A laboratory water purifier measures conductivity at three points in its pipework. At each, a bought probe needs a housing through which the water flows.

- The housing sits on an upright steel wall, the datum. The water runs parallel to the wall, with its axis 15 mm off it.
- At both ends of that axis, a tube connector screws in: G1/8, thread 7 mm long, sealed on a flat face.
- The probe screws in square to the wall, from the open side: G1/4, thread 8 mm long, hexagon 17 mm across flats. Its 6 mm stem reaches 27 mm past its seat and must stand in the stream.
- The wall has two M3 threads. From the probe's axis they lie 12 mm along the flow and 11 mm across it, diagonally opposite: seen from the open side with the flow level, one at the upper right and one at the lower left.
- Ultrapure water, up to 3 bar, proof 9 bar, 5 to 35 °C.
- Volume: 1,500 a year.

Three tapped holes that meet in a block are all the function needs. At 1,500 a year that can be milled from PP with stock drills and taps, without paying for a mould. PP gives no metal to the water.

The block is 44 x 34 x 35 mm. The probe's well is 30 mm deep, which leaves 3 mm under the stem's tip and 5 mm of material toward the wall. The 8.8 mm passage crosses it 15 mm from the wall, and the stem reaches 7 mm past that axis, so the stream washes it.

Threads are deeper than their fittings, because a tap's lead takes about three pitches: 11.5 mm for the connectors and 13.5 mm for the probe. Along the 44 mm length, the connector threads end 4.6 mm short of the well.

Two M3 screws pass right through the block. Their heads are sunk 5 mm, out of the way of a spanner on the probe.

CAD program (FreeCAD, mm):

```python
"""Cell body."""

import FreeCAD as App
import Part
from FreeCAD import Vector

G18, G18_DRILL, G18_DEPTH, G14, G14_DRILL, G14_DEPTH = (9.73, 0.907), 8.8, 11.5, (13.16, 1.337), 11.8, 13.5  # the depths take in 3 pitches of the tap's lead
CLEAR_3 = 3.8
STAND_OFF = 15
CELL, CELL_WELL, CELL_SINK, CELL_FIX = (44, 34, 35), 30, (6.5, 5), [(-12, -11), (12, 11)]
X = Vector(1, 0, 0)
Z = Vector(0, 0, 1)


def bore(body, start, way, d, depth):
    return body.cut(Part.makeCylinder(d / 2, depth, start, way))


def make_cell_body():
    """G1/8 ports at both ends, and a G1/4 well in which the water washes the probe."""
    length, width, height = CELL
    body = Part.makeBox(length, width, height, Vector(-length / 2, -width / 2, 0))
    body = bore(body, Z * height, -Z, G14[0], G14_DEPTH)
    body = bore(body, Z * height, -Z, G14_DRILL, CELL_WELL)
    for way in (X, -X):
        start = Z * STAND_OFF - way * (length / 2)
        body = bore(body, start, way, G18[0], G18_DEPTH)
        body = bore(body, start, way, G18_DRILL, length / 2)
    for at in CELL_FIX:
        body = bore(body, Vector(*at, 0), Z, CLEAR_3, height)
        body = bore(body, Vector(*at, height), -Z, *CELL_SINK)
    return body.removeSplitter()


result = make_cell_body()
Part.show(result)
```
